Two struts of 8 mm aluminium tube brace a helicopter's tail boom against its frame, and both ends of each need a fitting (600 a year). An M4 screw, square to the machine's length, holds every fitting against a flat face that ends within about 10 mm of the screw on the tube's side; the screws of one strut are 680 mm apart, and because the boom's face lies nearer the middle than the frame's, the tube leaves those faces at 3°. A bump of 5 g on the tail puts up to 300 N of push or pull into each strut, and the fittings live outdoors in sun, spray and engine vibration.

The awkward feature is the 3° between the flat eye and the tube. Printing PA12 from powder builds that angle in without a jig or mould, and the same piece, turned over, serves both ends of both struts.

The eye is 6 mm thick and 11 mm wide round a 4.5 mm hole. At the hole 39 mm² remain, so 300 N gives about 8 MPa, well within the nylon's strength.

The tube is glued into a socket 8.2 mm wide and 19 mm deep. Its wall area is π × 8 × 19 = 478 mm², which puts only 0.6 MPa on the glue. The socket is 12 mm outside, leaving 1.9 mm of wall, and it starts far enough from the eye to clear the screw's head.

A short cone joins eye and socket. It starts only 4 mm wide, 11 mm from the screw, because the edge of the frame's face is near: that edge stands upright 10 mm from the screw and the strut climbs across it at 11°. A cone that started 8 mm wide would pass 0.02 mm from it, while a powder print is true to about 0.3 mm, and would leave a sharp step of up to 1.6 mm on the 6 mm eye, where the strut bends and shakes. This one grows out of the eye's flats without a step, and clears the frame's edge by 0.9 mm. The black nylon needs no coat against spray.

The model, in FreeCAD:

```python
"""Strut end."""

import math
import FreeCAD as App
import Part
from FreeCAD import Vector

CLEAR = {3: 3.4, 4: 4.5, 5: 5.5, 6: 6.6}
GAP, PLATE_T = 80, 2.5
OUTER = GAP / 2 + PLATE_T
TRAY_HOLES = (48, 100)
TRAYS = {"nose": (-280, 416), "battery": (84, 295), "radio": (176, 491)}  # middle, height of the spacers
Z_TAIL = 454
PINCH_R = 23
STRUT_D = 8
STRUT_Y = 800
STRUT_EYE_T = 6
STRUT_SOCKET = (14, 34)
EAR_W = 14
Z = Vector(0, 0, 1)


def sin(degrees):
    return math.sin(math.radians(degrees))


def cos(degrees):
    return math.cos(math.radians(degrees))


def cylinder(at, way, d, length):
    return Part.makeCylinder(d / 2, length, Vector(at), way)


def hull(circles):
    """The face that a taut band makes round circles (x, y, radius), listed anticlockwise."""
    spans, edges = [], []
    for (x0, y0, r0), (x1, y1, r1) in zip(circles, circles[1:] + circles[:1]):
        side = math.degrees(math.atan2(y1 - y0, x1 - x0) - math.acos((r0 - r1) / math.hypot(x1 - x0, y1 - y0)))
        spans.append((side, Vector(x0 + r0 * cos(side), y0 + r0 * sin(side), 0), Vector(x1 + r1 * cos(side), y1 + r1 * sin(side), 0)))
    for (x, y, r), (before, _, start), (after, end, far) in zip(circles, spans[-1:] + spans, spans):
        middle = before + (after - before) % 360 / 2
        if r:
            edges.append(Part.Arc(start, Vector(x + r * cos(middle), y + r * sin(middle), 0), end).toShape())
        edges.append(Part.LineSegment(end, far).toShape())
    return Part.Face(Part.Wire(edges))


def lever(*eyes):
    """A face round a row of circles (x, radius)."""
    return hull([(x, 0, r) for x, r in eyes + eyes[-2:0:-1]])


def spacer_spots(tray):
    y, z = TRAYS[tray]
    return [(y + s * TRAY_HOLES[1] / 2, z) for s in (-1, 1)]


STRUT_SPOT = spacer_spots("battery")[1]
STRUT_EYE_Z = -PINCH_R - 2
STRUT_FROM = Vector(OUTER + STRUT_EYE_T / 2, *STRUT_SPOT)
STRUT_TO = Vector((EAR_W + STRUT_EYE_T) / 2, STRUT_Y, Z_TAIL + STRUT_EYE_Z)
STRUT_SPAN = (STRUT_TO - STRUT_FROM).Length
STRUT_TOE = math.degrees(math.asin((STRUT_FROM.x - STRUT_TO.x) / STRUT_SPAN))

way = Vector(cos(STRUT_TOE), 0, sin(STRUT_TOE))
start, end = STRUT_SOCKET

part = lever((0, 5.5), (start, 4)).extrude(Z * STRUT_EYE_T)
part.translate(Z * (-STRUT_EYE_T / 2))
cone = Part.makeCone(2, STRUT_D / 2 + 2, 3, way * (start - 3), way)  # its cone starts inside the eye, clear of the frame's edge
socket = cylinder(way * start, way, STRUT_D + 4, end - start)
part = part.multiFuse([cone, socket]).removeSplitter()
part = part.cut(cylinder(way * end, way * -1, STRUT_D + 0.2, end - start - 1))
part = part.cut(cylinder((0, 0, -STRUT_EYE_T), Z, CLEAR[4], 2 * STRUT_EYE_T))

result = part.removeSplitter()
Part.show(result)
```
